The back of a control cabinet has an opening 620 mm wide and 980 high, through which transformer and heat sink are reached. It needs a removable cover that also ventilates that room.

From the opening's centre:
- Two fans hang on the cover's inside at 160 mm left and right, 310 up. Each has a 120 mm square frame, holes on a 105 mm square, a 115 mm duct and 0.55 kg. They blow outward, 160 m³/h each in free air, and their blades run under 2 mm behind the frame's face.
- Air must enter near the bottom.
- An earth wire with an M6 stud connects at 160 up.

Fingers must not reach the blades (ISO 13857). Dusty bakery air, against a wall. 20 a year.

A flat 2 mm DC01 sheet, 664 × 1024 mm, laps the opening by 22 mm all round. Eight M5 screws hold it, four down each side. Laser cutting makes all the slots in the same pass as the outline; then it is powder-coated.

The fan grilles set the detail. Blades run so close behind that the slots may be only 4 mm wide; at that width a fingertip is safe from 2 mm, and the sheet alone gives that. Fifteen slots at a 7 mm pitch follow each duct's circle and leave 3 mm webs. They open about 4800 mm² a fan, which will hold the flow below its free-air figure, so that has to be measured.

Below, 32 slots of 120 × 7 mm give some 26,600 mm², more than twice both grilles, so the bare slots aren't the bottleneck. But nothing in them stops dust, and the fans would draw it onto transformer and heat sink. So four 4.5 mm holes, on a rectangle of 560 × 130 mm centred on these slots, take a 580 × 150 mm frame with a washable filter mat. The frame is a piece of its own and sits outside, on M4 screws and nuts; its front clips off, so that the mat comes out with the cover in place. The flow has to be measured with the mat in.

A 6 mm hole takes the pressed earth stud. It is masked for the coating, with a ring 15 mm across round it on the inside, so that stud and earth wire meet bare steel.

The part in CadQuery (millimetres):

```python
"""Rear cover."""

import math
import cadquery as cq


class CAB:
    t = 2


class REAR:
    w = 620
    h = 980
    z = 990
    lap = 22
    fans = ((-160, 1300), (160, 1300))
    fan_pitch = 105


class EARTH_STUD:
    d = 6


COVER_STUD = (0, 1150)
CLEAR = {3: 3.4, 4: 4.5, 5: 5.5, 6: 6.6, 8: 9, 10: 11, 12: 13.5, 16: 17.5, 20: 22}


def corners(w, h, x=0, y=0):
    return [(x + i * w / 2, y + j * h / 2) for i in (-1, 1) for j in (-1, 1)]


def plate(w, h, t, holes=(), r=2):
    """A flat plate about its middle; holes: (diameter, points) or ((w, h), points)."""
    flat = cq.Workplane("XY").rect(w, h).extrude(t).edges("|Z").fillet(r)
    for size, at in holes:
        places = cq.Workplane("XY").pushPoints(at)
        if isinstance(size, tuple):
            corner = min(min(size) / 2 - 0.5, 6)
            flat = flat.cut(places.rect(*size).extrude(t).edges("|Z").fillet(corner))
        else:
            flat = flat.cut(places.circle(size / 2).extrude(t))
    return flat


REAR_SCREWS = [(i * (REAR.w + REAR.lap) / 2, REAR.z + k * (REAR.h - 40) / 3) for i in (-1, 1) for k in (-1.5, -0.5, 0.5, 1.5)]


def shifted(points, at):
    return [(x + at[0], y + at[1]) for x, y in points]


FAN_SCREWS = [p for at in REAR.fans for p in corners(REAR.fan_pitch, REAR.fan_pitch, *at)]
MAT_SCREWS = corners(560, 130, 0, 632.5)  # for the filter mat's frame, centred on the intake

grille = [((2 * math.sqrt(54 ** 2 - y * y) - 6, 4), [(u, v + y) for u, v in REAR.fans]) for y in range(-49, 50, 7)]  # 4 wide, since the blades run close behind
intake = [((120, 7), [(u, v) for u in (-210, -70, 70, 210) for v in range(580, 700, 15)])]
holes = [(CLEAR[5], REAR_SCREWS), (CLEAR[5], FAN_SCREWS), (CLEAR[4], MAT_SCREWS), (EARTH_STUD.d, [COVER_STUD]), *grille, *intake]

result = plate(REAR.w + 2 * REAR.lap, REAR.h + 2 * REAR.lap, CAB.t, [(size, shifted(at, (0, -REAR.z))) for size, at in holes], 6)
```
